Design the top of a vending kiosk's steel cabinet. It lies between two side walls 957 mm apart and runs 830 mm from front edge to rear face. The side walls' rear corners have a 40 mm outside radius, which the roof must follow; the rear wall begins 60 mm below the top. Steel beams 40 mm wide lie under it along both sides, at the front edge, and from 750 to 790 mm behind that edge.

An illuminated header of 28 kg stands on it, held by four M6 bolts put in from above, 350 mm either side of the middle and 65 and 705 mm behind the front edge. Nobody can hold a nut from below by then. A lamp cable in a grommet for a 22 mm hole passes 250 mm left of the middle, 65 mm from the front. We build 200 a year, for indoor use.

The header puts only 28 × 9.81 / 4 = 69 N on each bolt, and beams carry the sheet near its edges, so 1.5 mm DC01 does. The front bolts sit 25 mm from a beam.

The blank is laser-cut, and its rear edge is rolled to an inner radius of 38.5 mm, which gives the 40 mm outside. The sheet then runs down to 60 mm below the top. The last 20 mm is flat, so it meets the rear wall edge to edge for welding.

Four 8.7 mm holes take self-clinching M6 nuts, pressed in from below. They can't turn or drop when the header is bolted on from above. A plain 22 mm hole takes the cable's grommet. The roof is welded to beams and walls and powder-coated with the cabinet.

CAD program (FreeCAD, mm):

```python
"""Roof: x from the middle, y from 60 mm in front of its front edge, z from the floor; its top face is at z = 1785."""

import math

import FreeCAD as App
import Part
from FreeCAD import Vector

WIDTH = 960
DEPTH = 890
TOP = 1785
EDGE_R = 40
SKIN = 1.5
BODY_Y = 60
ROLL_LAND = 60
INNER = WIDTH / 2 - SKIN
HEADER = Vector(0, 0, TOP)
HEADER_BOLTS = [Vector(x, y, SKIN) for x in (-350, 350) for y in (125, DEPTH - 125)]  # under the bolts' heads, on the header's 1.5 mm sheet
HEADER_CABLE, CABLE_HOLE = Vector(-250, 125, SKIN), 22


def holes(places, d, depth, skip=0):
    """Plain holes that run down from skip under the places."""
    return [Part.makeCylinder(d / 2, depth, p - Vector(0, 0, skip + depth)) for p in places]


def bent_section(x):
    """The section of the bent sheet, drawn in y, z at the given x."""
    def point(y, z):
        return Vector(x, y, z)

    cy, cz = DEPTH - EDGE_R, TOP - EDGE_R
    inner_r = EDGE_R - SKIN
    c = math.sqrt(0.5)
    edges = [
        Part.LineSegment(point(DEPTH, TOP - ROLL_LAND), point(DEPTH, cz)),
        Part.Arc(point(DEPTH, cz), point(cy + EDGE_R * c, cz + EDGE_R * c), point(cy, TOP)),
        Part.LineSegment(point(cy, TOP), point(BODY_Y, TOP)),
        Part.LineSegment(point(BODY_Y, TOP), point(BODY_Y, TOP - SKIN)),
        Part.LineSegment(point(BODY_Y, TOP - SKIN), point(cy, TOP - SKIN)),
        Part.Arc(point(cy, TOP - SKIN), point(cy + inner_r * c, cz + inner_r * c), point(DEPTH - SKIN, cz)),
        Part.LineSegment(point(DEPTH - SKIN, cz), point(DEPTH - SKIN, TOP - ROLL_LAND)),
        Part.LineSegment(point(DEPTH - SKIN, TOP - ROLL_LAND), point(DEPTH, TOP - ROLL_LAND)),
    ]
    return Part.Face(Part.Wire([e.toShape() for e in edges]))


CLINCH = {3: (6.3, 4.2, 1.5), 4: (7.9, 5.4, 2), 5: (8.7, 6.4, 2), 6: (11, 8.7, 4)}  # body, shank, height


def clinch_holes(screws, d, depth, skip=0):
    """Holes for the shanks of self-clinching nuts."""
    return holes(screws, CLINCH[d][1], depth, skip)


roof = bent_section(-INNER).extrude(Vector(2 * INNER, 0, 0))
roof = roof.cut(
    clinch_holes([HEADER + p for p in HEADER_BOLTS], 6, SKIN, SKIN)
    + holes([HEADER + HEADER_CABLE], CABLE_HOLE, 2 * SKIN)
)

result = roof
Part.show(result)
```
